We need the copper path from the top bar's contact to the breaker terminal in the first pole of a busbar adapter. It carries 100 A at 400 V in up to 55 °C air, and may lose about 1.2 W.

Datum: the pole's left face x = 0, lower edge z = 0, y toward the bars. The terminal takes an upright blade 8 mm wide and 2.66 mm thick, centred at x = 13.5, front face y = -21.5, top z = 20. At the other end three contact fingers, 3.04 mm thick and centred at x = 6.2, 11 and 15.8, rock about an axis at y = 8.06, z = 136.1. Their heels have a 2.2 mm radius and push up with 17 N each.

The path between lies in an insulating trough and groove: underside z = 4.7 at the bottom, front face y = 3.2 going up, ceiling z = 141.3. Sideways there is room from x = 9.25 to 20.75 in the trough behind the blade, and from x = 4.25 to 17.75 in the groove; the trough steps over between y = -10.85 and -2.75. Foreign bars stand at y = 12, the highest of them up to z = 111; keep 5.5 mm from them. 20,000 a year.

One strip with no joints gives the least loss, so I stamp and bend it from copper ETP, 2.66 mm thick throughout to suit the terminal, and silver it for the contacts.

The width follows the room. The blade is 8 mm (4.7 A/mm²), the leg behind it 11 mm (3.4 A/mm²) and the long run 13 mm (2.9 A/mm²), which also covers the 12.6 mm across the three fingers. The leg steps sideways on its way, because the fingers are centred 2.5 mm left of the blade. Over about 170 mm of length the resistance is some 0.09 milliohm, or 0.9 W cold.

The top end bends back over the fingers with an inside radius of 2.2 mm, so their heels sit in the bend itself. The 51 N from the fingers puts only about 12 MPa into it.

The run's back face is at y = 5.9, 6.1 mm from foreign bars. The blade's top corners are rounded by 2 mm, and its edges carry two shallow hollows.

CAD program (CadQuery, mm):

```python
"""Conductor L1."""

from math import radians, tan
import cadquery as cq

POLES, PITCH = 4, 27                            # breaker poles of 1.5 modules, DIN 43880
MID = PITCH / 2
BAR_PITCH = 40
LEVELS = [i * BAR_PITCH for i in range(POLES)]  # one for each bar; the height of its contact counts from here
SEAT_Y = 12
TOWER_TOP = 151.2
STRIP_T, BLADE_W, BLADE_Y, BLADE_TOP, BLADE_R = 2.66, 8, -21.5, 20, 2
DENT_X, DENT_Z, DENT_D, DENT_CONE = 5.5, 12.3, 5.8, 118         # the hollows in its edges are spotted, not coined
RUN_W, RUN_Y, LEG_Z, BEND_R, HEEL_R = 13, 3.2, 4.7, 2.2, 6
LEG_W, FLARE_Y, JOG_Y = 11, (-16.5, -14.5), (-10.6, -3)         # 3.4 A/mm2 in the leg and 2.9 in the run
ANVIL_END = 10.75
BLADE_X = MID - BLADE_W / 2
EDGE_X = MID + BLADE_W / 2
LEG_TOP = LEG_Z + STRIP_T
RUN_X = EDGE_X - RUN_W
KNUCKLE = (RUN_Y + STRIP_T + BEND_R, 16.1)


def strip_edges():
    """The conductor's left and right edges from above, as (x, y): behind the blade it widens, and in the trough it steps over to the run."""
    left, right, wide, (start, end) = BLADE_X, EDGE_X, BLADE_X + LEG_W, JOG_Y
    return ([(left, BLADE_Y), (left, start), (RUN_X, start + BLADE_X - RUN_X), (RUN_X, SEAT_Y)],
            [(right, BLADE_Y), (right, FLARE_Y[0]), (wide, FLARE_Y[1]), (wide, end - LEG_W + BLADE_W), (right, end), (right, SEAT_Y)])


level = LEVELS[3]

t, top = STRIP_T, level + KNUCKLE[1] + BEND_R
left, right = strip_edges()
plan = cq.Workplane("XY").polyline([*right, *reversed(left)]).close().extrude(TOWER_TOP)

conductor = (
    cq.Workplane("YZ")
    .moveTo(BLADE_Y, BLADE_TOP)
    .lineTo(BLADE_Y, LEG_TOP + BEND_R)
    .tangentArcPoint((BLADE_Y + t + BEND_R, LEG_Z), relative=False)
    .lineTo(RUN_Y - HEEL_R, LEG_Z)
    .tangentArcPoint((RUN_Y + t, LEG_TOP + HEEL_R), relative=False)
    .lineTo(RUN_Y + t, top - BEND_R)
    .tangentArcPoint((KNUCKLE[0], top), relative=False)
    .lineTo(ANVIL_END, top)
    .lineTo(ANVIL_END, top + t)
    .lineTo(KNUCKLE[0], top + t)
    .tangentArcPoint((RUN_Y, top - BEND_R), relative=False)
    .lineTo(RUN_Y, LEG_TOP + HEEL_R)
    .tangentArcPoint((RUN_Y - HEEL_R, LEG_TOP), relative=False)
    .lineTo(BLADE_Y + t + BEND_R, LEG_TOP)
    .tangentArcPoint((BLADE_Y + t, LEG_TOP + BEND_R), relative=False)
    .lineTo(BLADE_Y + t, BLADE_TOP)
    .close()
    .extrude(PITCH)
    .intersect(plan)
    .edges("|Y").edges("<Y").fillet(BLADE_R)
)

for side in (-1, 1):
    dent = cq.Solid.makeCone(
        DENT_D / 2, 0, DENT_D / 2 / tan(radians(DENT_CONE / 2)),
        pnt=cq.Vector(MID + side * DENT_X, BLADE_Y, DENT_Z), dir=cq.Vector(0, 1, 0))
    conductor = conductor.cut(cq.Workplane(obj=dent))

result = conductor
```
